This lid closes the power connector box of a servo motor and makes room for the slack in its leads.

The box's joint face is 89 mm long and 48 to 49 mm wide and slopes at 45°, from 6 mm above the box's base at the rear to 69 mm at the top. Two M3 threads, 6.5 mm deep, lie 7 mm below its middle and 19.5 mm to either side. Round each thread the face is milled and left bare of paint. A sponge gasket, 2 mm thick, must be squeezed to 1.3 mm. Lead loops stand up to 27 mm off the joint face, within a strip 24 mm wide.

The lid must be earthed through the box although both are painted, keep hose water out, and stay below 90 mm above the base. 3,000 a year.

The leads need a deep hood and the gasket a stiff rim. An A380 die casting gives both, with its screw holes cored.

The rim is 5.5 mm thick. From it rises a hood 33 mm wide, whose inside lies 30 mm off the joint, clear of the 27 mm loops. Its wall is 3 mm, but 2 mm at the screws' scallops and up to 5 mm at its ends. The hood shortens from 72 to 19 mm over its height, so its ends slope at 45°. On the sloping joint they lie level and upright, and the hood does not rise above the box's top.

A 5.4 mm collar round each screw stands 1.3 mm below the rim. It sets the gasket's squeeze however hard the screw is turned. The collars' ends are milled and left bare, so they also carry the earth. Scallops of 8 mm in the hood's flanks let the screw heads and key come in straight.

The part in build123d (millimetres):

```python
"""Elbow cap, the box's lid.

z = 0 is the rim's underside, 1.3 off the box's joint face and centred on it; x runs up the slope, z away from the box.
"""

import functools
import math
from build123d import *

CLEAR = {2.5: 2.9, 3: 3.4, 4: 4.5, 5: 5.5, 6: 6.6}
DRAFT = 2
SKIM = 0.5  # machining stock of the die castings
ELBOW_W = 48
ELBOW_H = 69
SPONGE_SET = 1.3
CAP_STOP_D = 5.4
JOINT_FOOT, JOINT_ANGLE = 6, 45  # the cap's joint starts this high on the rear face
JOINT_RISE = ELBOW_H - JOINT_FOOT
JOINT_L = JOINT_RISE / math.sin(math.radians(JOINT_ANGLE))
CAP_RIM, CAP_H, HOOD_W, HOOD_L, HOOD_TOP = 5.5, 32, 33, 72, 19
CAP_WALL = 3
CAP_SCREW_ALONG, CAP_SCREW_SIDE, SCALLOP_D = -7, 19.5, 8
UP, DOWN = (Align.CENTER, Align.CENTER, Align.MIN), (Align.CENTER, Align.CENTER, Align.MAX)


def tan(angle):
    return math.tan(math.radians(angle))


CAP_HOLES = [(CAP_SCREW_ALONG, side * CAP_SCREW_SIDE) for side in (1, -1)]


@functools.cache
def elbow_cap_casting():
    end, lean, hood_h = JOINT_L / 2 - SPONGE_SET, tan(DRAFT), CAP_H - CAP_RIM
    slope_wall = CAP_WALL / math.sin(math.radians(JOINT_ANGLE))
    with BuildPart() as cap:
        for z, length in ((0, 2 * end - 2), (1, 2 * end - 2.1), (CAP_RIM, 2 * (end - CAP_RIM))):  # its ends run flush with the box's top and rear face
            with BuildSketch(Plane.XY.offset(z)):
                Rectangle(length, ELBOW_W + 0.6 - 2 * z * lean)
        loft(ruled=True)
        with BuildPart() as hood:
            for z, length, width in ((CAP_RIM, HOOD_L, HOOD_W), (CAP_H, HOOD_TOP, HOOD_W - 2 * hood_h * lean)):
                with BuildSketch(Plane.XY.offset(z)):
                    Rectangle(length, width)
            loft()
            fillet(hood.edges().filter_by(lambda e: e.center().Z > CAP_RIM + 1), 0.8)
        fillet(cap.faces().filter_by(Plane.XY).sort_by(Axis.Z)[1].inner_wires().edges(), 0.6)
        for z, length, width in ((0, HOOD_L + 2 * CAP_RIM - 2 * slope_wall - 6, HOOD_W - 2 * CAP_WALL + 0.4), (CAP_H - CAP_WALL, HOOD_TOP - 2, HOOD_W - 2 * CAP_WALL - 2 * hood_h * lean)):
            with BuildSketch(Plane.XY.offset(z)):
                RectangleRounded(length, width, 1.5)
        loft(mode=Mode.SUBTRACT)
        with Locations(*CAP_HOLES):
            Cone(CAP_STOP_D / 2 - 0.05, CAP_STOP_D / 2, SPONGE_SET + SKIM, align=DOWN)
            with Locations((0, 0, -SPONGE_SET - SKIM)):
                Cone(CLEAR[3] / 2, CLEAR[3] / 2 + 0.2, CAP_RIM + SPONGE_SET + SKIM, align=UP, mode=Mode.SUBTRACT)
            with Locations((0, 0, CAP_RIM)):
                Cone(SCALLOP_D / 2, SCALLOP_D / 2 + 0.3, hood_h, align=UP, mode=Mode.SUBTRACT)
    return cap.part


with BuildPart() as cap:
    add(elbow_cap_casting())
    split(bisect_by=Plane.XY.offset(-SPONGE_SET), keep=Keep.TOP)

result = cap.part
```
